Job: the driven shin of a small robot's left leg. A servo's push rod swings it about the knee, and a levelling strut hangs from the same stud. Quantity: one.

From the knee pivot, with the shin upright:
- The ankle pivot is 35 mm below. Both pivots are M2 screws that must sit fast in this plate, the outermost of the leg.
- The stud, M2, is 19.5 mm from the knee pivot, on the forward side. Its arm must be level when the robot stands, with the shin leaning 12° forward. Rod and strut sit on the stud's outer side.

At servo stall the rod pushes with 11 N. Standing on one leg bends the shin sideways with about 32 N mm. The shin leans up to 42° forward and about 25° back. As it leans back, the foot's outer side rolls up beneath it and comes within about 4 mm of the ankle pivot.

A bell crank in one flat piece avoids a joint between shin and arm. I rout it from 1.6 mm copper-clad FR4, so that the stud, an M2 screw put in from the inside, can be soldered by its head.

The arm is set 12° above square, which makes it level in the standing crouch. It tapers to 5 mm at the tip, and a 5 mm radius eases the corner under it, where the rod's load turns into the shin.

Sideways bending wants width, so the shin is 15.5 mm wide down to 26 mm below the knee. Then it must narrow: a square end of that width would strike the rolled foot. The toe tapers, has 2.5 mm corner radii and ends 3 mm below the pivot. Across the ankle hole 6.3 mm of board remains, and 6 × 32 / (6.3 × 1.6²) = 12 MPa is low.

All three holes are 2.1 mm, for screws that do not turn in them.

The part in FreeCAD (millimetres):

```python
"""Left rear shin. A bell crank on the rear knee pivot; X runs forward, Y up and Z inward. The top is the inner face, with the copper for the stud's head. The stud on its arm takes the push rod and the levelling strut."""

import FreeCAD as App
import Part
from FreeCAD import Vector

BOARD = 1.6
HOLE = 2.1  # pivots
BAR = 35  # between pivots
REAR_BAR_W = 17
BAR_CHAMFER = 1.5
CROUCH = 12  # thighs and shins from upright, standing level
ARM = 19.5  # from the knee to the stud
ARM_TIP = 3
ARM_TIP_W = 5
SHIN_TOP = 5
SHIN_FULL = 26
SHIN_TOE = 3
ARMPIT, ARMPIT_R = 7, 5  # the corner under the arm, as far ahead of the knee as under it; its radius

def on_arm(along, across):
    return App.Rotation(Vector(0, 0, 1), CROUCH).multVec(Vector(along, across, 0))

def upright_edges(shape, corners):
    middles = [corner + Vector(0, 0, BOARD / 2) for corner in corners]
    return [e for e in shape.Edges if any((e.CenterOfMass - m).Length < 0.001 for m in middles)]

half, armpit = REAR_BAR_W / 2, Vector(ARMPIT, -ARMPIT, 0)
toes = [Vector(-SHIN_TOE, -BAR - SHIN_TOE, 0), Vector(SHIN_TOE, -BAR - SHIN_TOE, 0)]
top_corner = Vector(-half, SHIN_TOP, 0)
arm_top = on_arm(ARM + ARM_TIP, ARM_TIP_W / 2)
along_top = (arm_top - top_corner).normalize()

outline = Part.makePolygon([
    top_corner + along_top * BAR_CHAMFER,
    top_corner - Vector(0, BAR_CHAMFER, 0),
    Vector(-half, -SHIN_FULL, 0),
    toes[0],
    toes[1],
    Vector(ARMPIT, -SHIN_FULL, 0),
    armpit,
    on_arm(ARM + ARM_TIP, -ARM_TIP_W / 2),
    arm_top,
    top_corner + along_top * BAR_CHAMFER,
])
shin = Part.Face(outline).extrude(Vector(0, 0, BOARD))
shin = shin.makeFillet(SHIN_TOE - 0.5, upright_edges(shin, toes))
shin = shin.makeFillet(ARMPIT_R, upright_edges(shin, [armpit]))
for pivot in (Vector(0, 0, 0), Vector(0, -BAR, 0), on_arm(ARM, 0)):
    shin = shin.cut(Part.makeCylinder(HOLE / 2, BOARD + 2, pivot - Vector(0, 0, 1)))

result = shin
Part.show(result)
```
